A gripper's reducer turns this gear, and the gear moves two opposed racks. It also passes from the dry side of the housing to the wet side. Heights are from the lower face of its support bearing.

- Shaft: 8 mm, from a 10 mm shoulder at 0 that the gear stands on, ends at 19.5, M3 thread in its end with a 15 mm washer. Key 3 mm wide, standing 1.2 mm proud, from 0.3 to 16.3.
- Bearing: 15 mm bore, 0 to 5. It must not be forced during assembly.
- Lip seal for 15 mm, 6.3 to 11.3, fitted before this part.
- Racks: module 1, 20°, pitch lines 9 mm to each side, from 11.5 to 18.5, lowered on from above.
- Room round the teeth: 21.5 mm across, up to 19.9.
- 300 N of grip at each jaw, which takes 8.6 N m because the guides rub; torque up to 9.8 N m from the motor, and 17 N m in a crash at full speed.
- Coolant from above must not follow the shaft down.
- 800 a year.

Coolant reaches the teeth and a seal lip runs on the hub, so I want a stainless steel that hardens: 420. It is turned, broached, hobbed, hardened through, then ground on bore and hub.

The pitch lines give 18 teeth, free of undercut. At 9.8 N m each rack takes 9.8 / 0.018 = 544 N, and on 6.9 mm of engaged face bending is 544 / (6.9 × 0.31) = 254 MPa. A crash at 17 N m can fall on one jaw alone, whose rack then takes 17 / 0.009 = 1,889 N. That makes 883 MPa, still below the 1,300 MPa or so at which 420 yields when it is tempered to about 50 HRC.

The hub below is both journal and seal track. At 14.99 mm it slides into the bearing, so no force passes the balls. Its lower end tapers to 13 mm to open the seal's lip. A relief under the teeth gives the grinding wheel its run-out, and 1.6 mm of steel remains there over the keyway's corners.

The keyway runs right through, so it would leak. A counterbore 11.3 mm wide and 2.6 mm deep at the top takes an O-ring above the key, which the washer closes in. The teeth are chamfered on top to lead the racks in.

The part in build123d (millimetres):

```python
"""Pinion. . Its hub is the journal for the output bearing and the lip seal."""

import math
from build123d import *

EDGE = 0.3  # broken edges
G6 = 0.01
OUTPUT_BEARING = (15, 24, 5)  # 6802
MODULE, TEETH, PRESSURE_ANGLE, BACKLASH = 1, 18, 20, 0.1
PITCH_R = MODULE * TEETH / 2
PINION_HUB_D, PINION_HUB_L, PINION_FACE = OUTPUT_BEARING[0] - G6, 11.6, 7.8  # it slides into its bearing, so no force passes the balls
PINION_NOSE_D, PINION_NOSE_L, PINION_CHAMFER = 13, 2, 0.8  # the nose opens the seal's lip, ISO 6194-1
PINION_RELIEF_D, PINION_RELIEF_W = 14.4, 1.1
PINION_RELIEF_Z = PINION_HUB_L - PINION_RELIEF_W
SHAFT_D = 8
KEY_W = 3
KEY_HUB = 1.4
SHAFT_RING_SEAT_D = 11.3
SHAFT_RING_SEAT_L = 2.6


def polar(r, angle):
    return r * math.cos(math.radians(angle)), r * math.sin(math.radians(angle))


def hanging(x, y, z):
    """A place whose z axis points down."""
    return Pos(x, y, z) * Rot(180, 0, 0)


def half_section(*points):
    """Half of a turned section, as (radius, z)."""
    with BuildSketch(Plane.XZ) as section:
        Polygon(*points, align=None)
    return section.sketch


def pinion_teeth():
    """The involute outline, with a tooth on +x."""
    base_r, root_r, tip_r = PITCH_R * math.cos(math.radians(PRESSURE_ANGLE)), PITCH_R - 1.25 * MODULE, PITCH_R + MODULE
    roll = lambda r: math.degrees(math.tan(a := math.acos(min(base_r / r, 1))) - a)
    half = lambda r: math.degrees((math.pi * MODULE / 2 - BACKLASH) / (2 * PITCH_R)) + roll(PITCH_R) - roll(r)
    radii = [base_r + (tip_r - base_r) * k / 5 for k in range(6)]
    with BuildSketch() as teeth:
        with BuildLine():
            for turn in range(0, 360, 360 // TEETH):
                for side in (-1, 1):
                    Line(polar(root_r, turn + side * half(base_r)), polar(base_r, turn + side * half(base_r)))
                    Spline(*[polar(r, turn + side * half(r)) for r in radii])
                CenterArc((0, 0), tip_r, turn - half(tip_r), 2 * half(tip_r))
                CenterArc((0, 0), root_r, turn + half(base_r), 360 / TEETH - 2 * half(base_r))
        make_face()
    return teeth.sketch


hub_r, tip_r, top = PINION_HUB_D / 2, PITCH_R + MODULE, PINION_HUB_L + PINION_FACE
with BuildPart() as pinion:
    extrude(Plane.XY.offset(PINION_HUB_L) * pinion_teeth(), amount=PINION_FACE, dir=(0, 0, 1))
    revolve(half_section((tip_r - PINION_CHAMFER - 1, top + 1), (tip_r + 1, top - PINION_CHAMFER - 1), (tip_r + 1, top + 1)), Axis.Z, mode=Mode.SUBTRACT)  # leads the racks in
    revolve(half_section(
        (0, 0), (PINION_NOSE_D / 2, 0), (hub_r, PINION_NOSE_L), (hub_r, PINION_RELIEF_Z),
        (PINION_RELIEF_D / 2, PINION_RELIEF_Z), (PINION_RELIEF_D / 2, PINION_HUB_L), (0, PINION_HUB_L)), Axis.Z)
    with Locations(hanging(0, 0, 0)):
        CounterSinkHole(SHAFT_D / 2, SHAFT_D / 2 + EDGE, top, 90)
    with Locations((0, 0, top)):
        Hole(SHAFT_RING_SEAT_D / 2, SHAFT_RING_SEAT_L)
        CounterSinkHole(SHAFT_RING_SEAT_D / 2, SHAFT_RING_SEAT_D / 2 + EDGE, 1, 90)
    Box(SHAFT_D / 2 + KEY_HUB, KEY_W, top, align=(Align.MIN, Align.CENTER, Align.MIN), mode=Mode.SUBTRACT)

result = pinion.part
```
